- Connects a vapour hose to a screw-in nozzle behind the shell of a machine's head. Depths run inward along the nozzle's axis from the shell's outer face.
- Shell: 3 mm thick with a 22 mm hole. It must lift off while this part stays put.
- Nozzle: 17.8 mm stem with an O-ring 11 mm deep, sized for an 18 mm bore. It shoulders at 14 mm; its M16 x 1.5 thread ends at 24 mm.
- Support: a 2 mm sheet, front face at 31 mm, with a 16.2 mm hole.
- Hose: PTFE, 13 mm bore, held by a 9 mm wide clip.
- An insulating sleeve, 22 mm bore and 22 mm long, goes round the body.
- Peroxide vapour in air at up to 120 °C, 0.03 bar; cool fan air outside.
- 400 a year.

Hot peroxide inside and a weld to the support call for 316. Every feature shares one axis, so it is turned from bar.

The mouth stops 7 mm deep, 4 mm behind the shell's inner face, so the shell comes away freely. A lead-in opening to 19.2 mm guides the O-ring into the 18 mm bore. The step at 14 mm stops the nozzle before it reaches the bottom of the thread, which runs on to 25.5 mm.

The body is 22 mm across, to fit the sleeve, and 24 mm long. Behind it a 16 mm spigot centres the part in its support for welding. The tail is 19 mm long with three barbs, each 0.5 mm high: the hose stretches over them, and the clip has room on the tail. A 9 mm bore runs through to the hose.

The model, in OpenSCAD:

```openscad
// Nozzle socket. Its barbed tail takes the vapour hose, and its port the nozzle; it stands 4 inside the upper shell, which lifts off past it.

$fn = 96;
eps = 0.01;

FINE_PITCH = 1.5;
NOZZLE_SEAT = -14;
PORT_MOUTH = -7;
PORT_TAP = -25.5;
PORT_DRILL = -28;
PORT_BACK = -31;
PORT_TAIL = -37;
PORT_BODY = 22;
PORT_BORE = 18;
PORT_SPIGOT = 16;
NOZZLE_THREAD = 16;
PIPE_BORE = 13;
TAIL_L = 19;
TAIL_BORE = 9;
BARBS = 3;
BARB_PITCH = 5;
BARB_RISE = 0.5;

// A hose tail's outline in radius and height, from its shoulder to its tip.
function barbs(d) = [
    [d / 2, 0],
    for (k = [BARBS:-1:1])
        let (z = TAIL_L - BARB_PITCH * k)
        each [[d / 2, z], [d / 2 + BARB_RISE, z + BARB_RISE]],
    [d / 2 - 0.3, TAIL_L]
];

PORT_LEAD = [0.6, 1.5];

core_r = (NOZZLE_THREAD - FINE_PITCH) / 2;

module body() {
    rotate_extrude()
        polygon([
            [0, PORT_MOUTH],
            [PORT_BODY / 2, PORT_MOUTH],
            [PORT_BODY / 2, PORT_BACK],
            [PORT_SPIGOT / 2, PORT_BACK],
            [PORT_SPIGOT / 2, PORT_TAIL],
            for (p = barbs(PIPE_BORE)) [p[0], PORT_TAIL - p[1]],
            [0, PORT_TAIL - TAIL_L]
        ]);
}

module port() {
    rotate_extrude()
        polygon([
            [0, PORT_MOUTH + eps],
            [PORT_BORE / 2 + PORT_LEAD[0], PORT_MOUTH + eps],
            [PORT_BORE / 2 + PORT_LEAD[0], PORT_MOUTH],
            [PORT_BORE / 2, PORT_MOUTH - PORT_LEAD[1]],
            [PORT_BORE / 2, NOZZLE_SEAT],
            [NOZZLE_THREAD / 2, NOZZLE_SEAT],
            [NOZZLE_THREAD / 2, PORT_TAP],
            [core_r, PORT_TAP],
            [core_r, PORT_DRILL],
            [0, PORT_DRILL - core_r * tan(20)]
        ]);
}

difference() {
    body();
    port();
    translate([0, 0, PORT_TAIL - TAIL_L - eps])
        cylinder(r = TAIL_BORE / 2, h = TAIL_L - PORT_TAIL + eps);
}
```
